This panel closes the back of a pipetting machine and carries its mains parts. The opening is 193 mm wide and 490 mm high; x is from the middle and heights from its foot, in mm. Ribs have M3 threads at x = ±91.5, heights 32, 145 and 300; the roof's flange has them at (±60, 476). Inside hang a power supply of 480 g, with M3 threads at x = ±38.5, heights 86.5 and 203.5, which screws may enter by 2 at most, and a 60 mm fan centred at height 285, with M4 holes at ±25. The fan blows inward, and its air must pass the supply before it leaves. A snap-in C14 inlet for 1.5 mm sheet needs a 27.5 x 47.5 cut-out at (-45, 34). An M4 earth point goes at (-70, 70). 300 are built each year.

The inlet's snaps decide the thickness: 1.5 mm. A flat sheet of that gauge also carries the supply's 480 g, because six screws into the ribs hold it along both sides.

Air enters through 37 holes of 6 mm in rings over the fan. It leaves through 55 more, in a grid low down beside the inlet, so it has to travel down past the supply. The outlet's 1,555 mm² exceeds the inlet's 1,046 mm², so the exit doesn't throttle the fan. At least 2.5 mm of metal stays between holes.

The supply's screw holes are plain, for M3 x 4 screws: with a 0.5 mm washer and the sheet, 2 mm enters the supply, just what it allows.

Aluminium 5052 is laser cut in one pass and powder coated, with the earth point masked for bare contact, and the inlet's rim so that its snaps meet 1.5 mm. At 192.4 mm wide it has a 0.3 mm seam on each side.

The part in CadQuery (millimetres):

```python
"""Rear cover. z = 0 is the bench, 30 mm below the opening's foot."""

from math import cos, radians, sin
import cadquery as cq


def grid(us, vs):
    return [(u, v) for u in us for v in vs]


def pair(a, middle=0):
    return middle - a, middle + a


def row(count, pitch, middle=0):
    return [middle + (k - (count - 1) / 2) * pitch for k in range(count)]


def ring(radius, count, start=0):
    return [(radius * cos(a), radius * sin(a)) for a in (radians(start + 360 * k / count) for k in range(count))]


def shifted(points, du, dv):
    return [(u + du, v + dv) for u, v in points]


CLEAR = {3: 3.4, 4: 4.5, 5: 5.5, 6: 6.6}
SHEET = 1.5
FOOT_H = 18
BASE_T = 12
BASE_TOP = FOOT_H + BASE_T
BODY_W = 196
SEAM = 0.3
ROOF_Z = 520
INNER_W = BODY_W - 2 * SHEET
ROOF_SCREWS = grid(pair(60), [ROOF_Z - 14])
FAN_Z = 315
FAN_HOLES = grid(pair(25), pair(25))
FAN_VENT, FAN_VENT_D = [(0, 0), *ring(8.5, 6), *ring(17, 12), *ring(25.5, 18)], 6
AIR_OUTLET = grid(row(11, 9, 33), row(5, 9, 62))  # the fan's air passes the supply and leaves here
INLET_X, INLET_Z, INLET_CUT = -45, 64, (27.5, 47.5)  # IEC 60320 C14 with switch; the rim is masked from the coat for its snaps
RIB_T = 10
RIB_X = (INNER_W - RIB_T) / 2
PANEL_SCREWS = grid(pair(RIB_X), [62, 330])
SUPPLY_Z = 175
SUPPLY_HOLES = grid(pair(38.5), pair(58.5))
SUPPLY_SCREWS, REAR_SCREWS = shifted(SUPPLY_HOLES, 0, SUPPLY_Z), PANEL_SCREWS + grid(pair(RIB_X), [SUPPLY_Z])
EARTH_X = -70
COVER_EARTH = (EARTH_X, 100)

low = BASE_TOP + SEAM
inlet = (
    cq.Workplane("XZ")
    .pushPoints([(INLET_X, INLET_Z)])
    .rect(*INLET_CUT)
    .extrude(SHEET)
    .edges("|Y")
    .fillet(2)
)
panel = (
    cq.Workplane("XZ")
    .pushPoints([(0, (low + ROOF_Z) / 2)])
    .rect(INNER_W - 2 * SEAM, ROOF_Z - low)
    .extrude(SHEET)
    .cut(inlet)
    .pushPoints(REAR_SCREWS + ROOF_SCREWS + SUPPLY_SCREWS)
    .circle(CLEAR[3] / 2)
    .cutBlind(SHEET)
    .pushPoints([*shifted(FAN_HOLES, 0, FAN_Z), COVER_EARTH])
    .circle(CLEAR[4] / 2)
    .cutBlind(SHEET)
    .pushPoints(shifted(FAN_VENT, 0, FAN_Z) + AIR_OUTLET)
    .circle(FAN_VENT_D / 2)
    .cutBlind(SHEET)
)

result = panel
```
